A rod aerial has to stand upright between two steel tubes on the side of an unmanned carrier's arch. The tubes are 42.4 mm in diameter and parallel, with their axes 162 mm apart horizontally, and both lean aft by 9 degrees. The aerial's axis is midway between them and 2 mm outboard of the plane through their axes. About 60 mm above the aerial's foot, both tubes bend inboard by 45 degrees, out of its way. The aerial is up to 452 mm long and has an M16 × 1.5 stub, 16 mm long, which takes a lock nut from below; its lead needs 50 mm of free height there. Design the part that joins aerial and tubes. A branch may pull 50 N at the aerial's tip. It stands in the weather, and 200 are needed a year.

One folded piece can do both jobs: an upright plate that touches both tubes on their inner side, and a shelf that passes out between them. I cut it from 4 mm S235, which can be welded to the tubes. Bare, it would rust in the weather, so it is painted with them after welding.

The plate is 178 mm long and 44 mm high. It reaches 8 mm past each tube's axis at mid-height, so it still meets both although they lean and it stands upright. The shelf is 70 mm wide, in a gap of about 119 mm, and has a 16.5 mm hole, 23.2 mm from the tubes' inner side. It is open below for nut and lead.

The pull of 50 N on 452 mm bends the shelf with 22.6 N m. Its weakest section, across the hole, is 53.5 × 4² / 6 = 143 mm³, so that is 158 MPa, against 235. The plate passes this moment on to the tubes by twisting, about 11.3 N m to each side, and is weakest where notch and slot leave strips 8.5 and 11.5 mm high. At a shear yield of 136 MPa, these take 136 × 4² / 2 × (8.5 + 11.5 − 2 × 4 / 3) = 18.9 N m before they yield right through, so the plate holds too. Notches 5 mm wide free both ends of the fold, so the sheet doesn't tear there, and the shelf's outer corners are rounded to 10 mm. The plate also has a 30 × 11 mm slot.

The part in OpenSCAD (millimetres):

```openscad
// Aerial bracket. Lies on the inner side of both tubes; its shelf is folded out
// between them. x runs along the carrier, y up and z outboard; the origin is the
// middle of the plate's lower edge, on its inboard face.

$fn = 96;

STUB_CLEAR = 16.5;  // clearance hole
TUBE_D = 42.4;
HOOP_GAP = 162;
AERIAL_BRACKET_H = 44;
AERIAL_T = 4;
AERIAL_SHELF = 70;
AERIAL_OUT = 2;

back = 2 * AERIAL_T;
half = HOOP_GAP / 2 + 8;
shelf = AERIAL_SHELF / 2;
leg = 40;     // shelf depth beyond the bend
relief = 5;   // width of the bend reliefs, and their depth past the bend
eps = 1;


module rounded(size, r) {
    offset(r = r) offset(delta = -r) square(size);
}

module slot(length, d) {
    hull()
        for (side = [-1, 1])
            translate([side * (length - d) / 2, 0]) circle(d = d);
}

module plate() {
    linear_extrude(AERIAL_T)
        difference() {
            translate([-half, 0]) rounded([2 * half, AERIAL_BRACKET_H], 4);

            // room for the bend, with a relief at each end
            translate([-shelf - eps, -relief])
                square([AERIAL_SHELF + 2 * eps, back + relief]);
            for (side = [0, 1])
                mirror([side, 0])
                    translate([shelf, -relief])
                        rounded([relief, back + 2 * relief], 1.5);

            translate([-42, AERIAL_BRACKET_H / 2 + 5]) slot(30, 11);
        }
}

// The bend and its leg, running a little way into the plate
module flange() {
    intersection() {
        // folded sheet, seen from the side
        translate([-shelf - eps, 0, 0])
            rotate([90, 0, 90])
                linear_extrude(AERIAL_SHELF + 2 * eps)
                    difference() {
                        rounded([100, 100], 2 * AERIAL_T);
                        translate([AERIAL_T, AERIAL_T]) rounded([120, 120], AERIAL_T);
                    }

        // outline of the shelf, seen from below
        translate([0, back + eps, 0])
            rotate([90, 0, 0])
                linear_extrude(back + 2 * eps)
                    translate([-shelf, -20])
                        rounded([AERIAL_SHELF, 20 + back + leg], 10);
    }
}

difference() {
    union() {
        plate();
        flange();
    }
    translate([0, -eps, AERIAL_T + TUBE_D / 2 + AERIAL_OUT])
        rotate([-90, 0, 0])
            cylinder(h = AERIAL_T + 2 * eps, d = STUB_CLEAR);
}
```
